This piece carries one end of the driven axle of a 165 g solar car and sits on a corner of its deck, a flat panel 3 mm thick, its edges square but for a 0.8 mm round at the front. Measure from the deck's back, its end (toward +x) and its side edge (toward +y). The axle, a 3 mm steel rod along y, lies 34 mm above the back and 8 mm in from the end. A wheel hub turns 2.75 mm outside the side edge and may run against the piece after 0.75 mm of side play. A motor mount takes its position from the piece's inner edge, 11 mm in from the side edge. A solder point, 3.8 mm across and 1.4 mm high, stands on the back with its middle 20 mm in from the end and 5.5 mm in from the side edge. Should the car hit a board with this end first, the axle pushes lengthwise with up to 80 N. Pupils must be able to fit it squarely without a jig, and the deck may reach 60 °C in the sun. Ten are needed a year.

Fitting without a jig decides the foot. It measures 19.5 x 13 x 3 mm, overhangs the deck by 2 mm at the end and the side, and reaches 2.5 mm down both edges. Pushed into the corner, it can sit only one way, and the lips give the epoxy more area in shear. The solder point sets the foot's length. At 20 mm it would reach 18 mm in from the deck's end and clear the solder by only 20 − 1.9 − 18 = 0.1 mm. Print and solder vary by more than that, and the solder could then hold the lip off the deck's end. At 19.5 mm the foot reaches 17.5 mm in, which leaves 0.6 mm.

I print it in PETG, because PLA softens near 60 °C and ten pieces pay for no mould. The leg is 15 mm along the car and 6 mm across. At 80 N its root, 31 mm below the axle, sees 80 × 31 / 225 = 11 MPa, which PETG bears. A 1.5 mm fillet eases that corner.

The bore is drilled to 3.1 mm, since printed holes are seldom round or true to size. A 5 mm mouth on the inner face leads the rod in and leaves a land of 2.75 mm, so the rod still turns if the piece stands 2° askew. The flat outer face, 2 mm outside the deck, is the hub's stop.

CAD program (CadQuery, mm):

```python
"""Driven holder. The deck's back lies on z = 0, its end on x = 8 and its side edge on y = -2; the outer face is y = 0, the axle is above x = 0."""

import cadquery as cq

PANEL_W, PANEL_L = 60, 120
SEAM = 0.5
PANEL_PITCH = PANEL_W + SEAM
DECK_X = PANEL_PITCH + PANEL_W / 2
DECK_Y = PANEL_L / 2
WHEELBASE = 165
DRIVEN_H = 34
HOLDER_Y = 62  # outer face, from the car's middle
LEG_W, LEG_T, LEG_OVER = 15, 6, 5
FOOT_W, FOOT_L, FOOT_T = 19.5, 13, 3  # the width keeps the foot 0.6 clear of the panel's solder point
FOOT_OVER = 2  # beyond the deck's end
ROOT_R = 1.5
LEAD_IN = 0.3
DECK_LIP = 2.5  # where a foot overhangs, it reaches this far down the deck's edge, which places and squares it
AXLE_BORE = 3.1  # drilled; the rod runs in the plastic
RELIEF_D = 5  # the hole's mouth in the leg's inner face
RELIEF_L = 2  # leaves a short land, so a holder may stand two degrees askew
DRIVEN_X = WHEELBASE / 2
height = DRIVEN_H
mirrored = False

end, side = DECK_X - DRIVEN_X, DECK_Y - HOLDER_Y
holder = cq.Workplane(origin=(end + FOOT_OVER - FOOT_W, -FOOT_L, -DECK_LIP)).box(
    FOOT_W, FOOT_L, DECK_LIP + FOOT_T, centered=False
)
# the deck's corner sits in here
deck = cq.Workplane(origin=(end - FOOT_W, side - FOOT_L, -DECK_LIP)).box(FOOT_W, FOOT_L, DECK_LIP, centered=False)
holder = (
    holder.cut(deck)
    .faces("<Z")
    .edges()
    .filter(lambda e: abs(e.Center().x - end) < 1e-3 or abs(e.Center().y - side) < 1e-3)
    .chamfer(LEAD_IN)
)

leg = cq.Workplane(origin=(0, -LEG_T, 0)).box(LEG_W, LEG_T, height + LEG_OVER, centered=(True, False, False))
at_foot = cq.selectors.BoxSelector(
    (-LEG_W / 2 - 0.1, -LEG_T - 0.1, FOOT_T - 0.1), (LEG_W / 2 + 0.1, -0.1, FOOT_T + 0.1)
)
holder = holder.union(leg).edges(at_foot).fillet(ROOT_R)

holder = holder.copyWorkplane(cq.Workplane("ZX", origin=(0, 0, height))).cskHole(
    AXLE_BORE, AXLE_BORE + 2 * LEAD_IN, 90
)
relief = cq.Workplane("XZ", origin=(0, RELIEF_L - LEG_T, height))  # its cone leads the rod in
holder = holder.cut(relief.circle(RELIEF_D / 2).extrude(RELIEF_L))
holder = holder.copyWorkplane(cq.Workplane("XZ", origin=(0, RELIEF_L - LEG_T, height))).cskHole(
    AXLE_BORE, RELIEF_D, 90
)
if mirrored:
    holder = holder.mirror("YZ")

result = holder
```
